A small electromagnet in each breaker pole lifts an armature to let the main contact close. Its flux needs a return path round the outside of the winding, and that path is your part.

Heights are along the armature's axis, from the outer face of the bobbin's lower flange. The upper flange ends at 14.6 mm; both flanges are 10.8 mm in diameter. The bobbin's 7 mm tube continues 4.5 mm below the lower flange, with a 0.9 mm wall round the 5 mm armature.

The armature's upper end is a flat ring, 3 mm inside and 5 mm outside. It must strike your part at 14.6 mm and be pulled with at least 6 N. A spring inside the ring pushes back with 1.3 N. Bobbin, winding, armature and spring arrive as one unit.

The lid has a pocket for the part, 9.92 mm wide and 3 mm deep, reaching from −1.25 to 15.85 mm. Its floor is 7.3 mm from the axis. We build 180,000 magnets a year.

A U-shaped strip closes the flux path with one part and two bends. It is stamped from soft DC01 steel, 1.2 mm thick, and tinned.

To pull with 6 N, the armature's 12.6 mm² ring needs 1.1 T (√(2µ₀ × 6 N / 12.6 mm²)). The strip is 10 mm wide, so its 12 mm² see about 1.15 T. That is well below saturation; the slotted lower leg sees more, so the pull has to be tested.

The upper leg is plain. It is the pole face, the armature's stop and the seat of the spring, and it reaches 3.5 mm past the axis to cover the whole ring. The lower leg has an open slot of 7.1 mm, so the frame slides sideways over the 7 mm tube of the finished bobbin. The slot's round end follows the tube closely, which keeps the gap to the armature at about 1 mm.

The web lies on the pocket's floor and clears the flanges by 0.7 mm. The strip is 0.08 mm wider than the pocket, so it is held by a press fit.

CAD program (build123d, mm):

```python
"""Magnet frame. The armature's axis is z; z = 0 is the outer face of the lower leg, 1.2 mm below the brief's zero."""

from contextlib import contextmanager
from build123d import *

FRAME_L = 17
FRAME_T = 1.2
FRAME_W = 10
FRAME = [(-3.5, FRAME_T / 2), (6.7, FRAME_T / 2), (6.7, FRAME_L - FRAME_T / 2), (-3.5, FRAME_L - FRAME_T / 2)]
ARMATURE_D = 5
CUT = Mode.SUBTRACT
SIDE = (Plane((0, 0, 0), x_dir=(0, -1, 0), z_dir=(-1, 0, 0)), Vector(1, 0, 0))  # (u, z) with u = -y, drawn along x
FRONT = (Plane.XZ, Vector(0, -1, 0))  # (x, z), drawn along u
PLAN = (Plane.XY, Vector(0, 0, 1))  # (x, y), drawn along z


@contextmanager
def layer(start, end, taper=0, mode=Mode.ADD, view=SIDE):
    """A sketch at start, extruded to end; it narrows by taper degrees."""
    plane, way = view
    with BuildSketch(Plane(way * start, plane.x_dir, plane.z_dir), mode=Mode.PRIVATE) as sketch:
        yield sketch
    solids = [Solid.extrude(face, way * (end - start)) for face in sketch.sketch.faces()]
    if taper:
        neutral = Plane(way * start, z_dir=way * (end - start))
        solids = [s.draft([f for f in s.faces() if abs(f.normal_at().dot(way)) < 0.5], neutral, taper) for s in solids]
    add(solids, mode=mode)


def bar(a, b, width, mode=Mode.ADD):
    SlotCenterPoint(((a[0] + b[0]) / 2, (a[1] + b[1]) / 2), b, width, mode=mode)


def strip(path, thickness, radius=None):
    """The edge view of a bent strip."""
    with BuildLine(mode=Mode.PRIVATE) as middle:
        FilletPolyline(*path, radius=(radius or thickness) + thickness / 2)
    for face in trace(middle.edges(), thickness, mode=Mode.PRIVATE).faces():
        add(face if face.normal_at().Z > 0 else -face)


path = FRAME
thickness = FRAME_T
width = FRAME_W
forks = [ARMATURE_D + 2.1]

with BuildPart() as piece:
    with layer(-width / 2, width / 2, view=FRONT):
        strip(path, thickness, 0.6 * thickness)
    for (tip, z), gap in zip((path[0], path[-1]), forks):
        with layer(z - thickness / 2, z + thickness / 2, mode=CUT, view=PLAN):
            bar((0, 0), (2 * tip, 0), gap)

result = piece.part
```
